A blown HDPE sample bottle needs a screw cap that seals its mouth with no added material touching the sample. Taking the bottle's rim as datum, the mouth is 93.2 mm in bore and 97 mm outside; a single-start right-hand thread, 100 mm by 5.08 mm pitch, runs from 2.75 to 17.85 mm down. From there a flank slopes outwards and down at 35 degrees to a 104 mm bead. The lip yields 0.25 mm a side at a gloved hand's 3 N m and 0.47 mm at the 5.6 N m used for shipping, which puts about 100 N on the thread. The mouth is not machined and its size scatters by up to 0.3 mm a side. Service is at -40 to 60 °C, with ethanol and bleach wipes. The maker needs 200,000 a year.

Because the mouth's size scatters, the seal is a ring with a 12 degree taper that finds its own depth. Hand-tight it spreads the lip by 0.25 mm a side, with 1.5 mm left between rim and ceiling; that travel absorbs 0.32 mm a side, but only 0.1 mm at 5.6 N m. The ring's 92.0 mm nose enters freely.

PP resists creep better than HDPE under the thread's load, though it is brittle in the cold, so a knock at -40 °C needs testing. The cap is injection moulded with a 2.4 mm panel, gated in a central dimple that hides the stub.

The skirt ends 16.2 mm below the rim, 2.0 mm clear of the bead's flank, and engages 2.55 turns. The thread's core unscrews, so 24 notches in the skirt's end hold the cap against turning. Outside, 144 upright ribs give a gloved hand its grip and draw straight out of the mould with 1 degree of draft.

The part in build123d (millimetres):

```python
"""Cap, panel up. Z = 0 is the skirt's end; the bottle's rim lies at z = 16.2 when hand-tight."""

from math import radians, tan
from build123d import *

thread_d = 100
thread_depth = 1.5
seal_angle = 12  # from the axis
squeeze = 0.25  # a side, hand-tight as drawn, and 0.47 at the rated torque; warming to 60 C takes 0.11
rim_gap = 1.5  # travel left, which takes up 0.32 a side of scatter or wear; then the rim lands flat
ring_h = 5.5
ring_tip = 0.7
ring_r = 0.3  # at its root and nose
wall = 1.9  # the bottle's, kept even from base to rim by a programmed parison
cap_d = 107
cap_h = 20.5
panel = 2.4
draft = 1
top_r = 4
edge_r = 1
band_h = 3  # plain band under the ribs
rib_count = 144
rib_h = 0.7
rib_flank = 35
groove_r = 0.5
border_d = 95
border_h = 0.4
dimple_d = 14
dimple_h = 1
dimple_floor_d = 11
gate_d = 2
gate_h = 0.3  # the sprue breaks off below the panel's face
well_d = 18  # swelling under the dimple, which keeps the panel's wall there
lead_in = 0.5
cap_thread_top = 13.5
inside_r = 1
notch_count = 24  # in the skirt's end; they hold the cap while its core unscrews
notch_w = 4
notch_h = 0.8
notch_d = 104.6
notch_draft = 5
lip_d = thread_d - 2 * thread_depth
mouth_d = lip_d - 2 * wall
seal_taper = tan(radians(seal_angle))
panel_top = cap_h - border_h
ceiling = panel_top - panel
gate_z = panel_top - dimple_h + gate_h


def corner(sketch, r, z):
    """The corner of a half section that lies at radius r and height z."""
    return sketch.vertices().sort_by_distance((r, z))[0]


lean = tan(radians(draft))
outside, bore = cap_d / 2, thread_d / 2
top_edge = outside - (cap_h - edge_r) * lean
inside_edge = bore - (ceiling - cap_thread_top) * lean
ring_outer = mouth_d / 2 + squeeze + rim_gap * seal_taper
ring_end = ring_outer - ring_h * seal_taper
ring_inner = ring_end - ring_tip - ring_h * lean
groove_root = outside - (band_h - edge_r) * lean - rib_h
with BuildPart() as cap:
    # Seal ring, skirt, and panel with its raised border
    with BuildSketch(Plane.XZ) as section:
        Polygon((0, ceiling - dimple_h), (dimple_floor_d / 2, ceiling - dimple_h), (well_d / 2, ceiling),
                (ring_inner, ceiling), (ring_end - ring_tip, ceiling - ring_h),
                (ring_end, ceiling - ring_h), (ring_outer, ceiling),
                (inside_edge, ceiling), (bore, cap_thread_top), (bore, lead_in), (bore + lead_in, 0),
                (outside + edge_r * lean, 0), (top_edge, cap_h),
                (border_d / 2 + 2 * border_h, cap_h), (border_d / 2, panel_top), (0, panel_top), align=None)
        fillet([corner(section, ring_inner, ceiling), corner(section, ring_outer, ceiling),
                corner(section, ring_end, ceiling - ring_h)], ring_r)
        fillet(corner(section, inside_edge, ceiling), inside_r)
        fillet(corner(section, outside, 0), edge_r)
        fillet(corner(section, top_edge, cap_h), top_r)
    revolve(axis=Axis.Z)
    # Dimple, with the stub of the gate in it
    with Locations((0, 0, panel_top - dimple_h / 2)):
        Cone(dimple_floor_d / 2, dimple_d / 2, dimple_h, mode=Mode.SUBTRACT)
    with BuildSketch(Plane.XY.offset(gate_z)):
        Circle(gate_d / 2)
    extrude(amount=-gate_h)
    # Notches in the skirt's end, open to the inside
    with BuildSketch():
        with PolarLocations(notch_d / 2, notch_count):
            Rectangle(notch_w, notch_w, align=(Align.MAX, Align.CENTER))
    extrude(amount=notch_h, taper=notch_draft, mode=Mode.SUBTRACT)
    # Round-bottomed grooves between the grip ribs, which lean in with the skirt
    with BuildSketch(Location((groove_root, 0, band_h), (0, -draft, 0))):
        with BuildLine():
            floor = CenterArc((groove_r, 0), groove_r, 90 + rib_flank, 180 - 2 * rib_flank)
            left = PolarLine(floor @ 0, rib_h, rib_flank)
            right = PolarLine(floor @ 1, rib_h, -rib_flank)
            Line(left @ 1, right @ 1)
        make_face()
    groove = extrude(amount=cap_h, mode=Mode.PRIVATE)
    with PolarLocations(0, rib_count):
        add(groove, mode=Mode.SUBTRACT)

result = cap.part
```
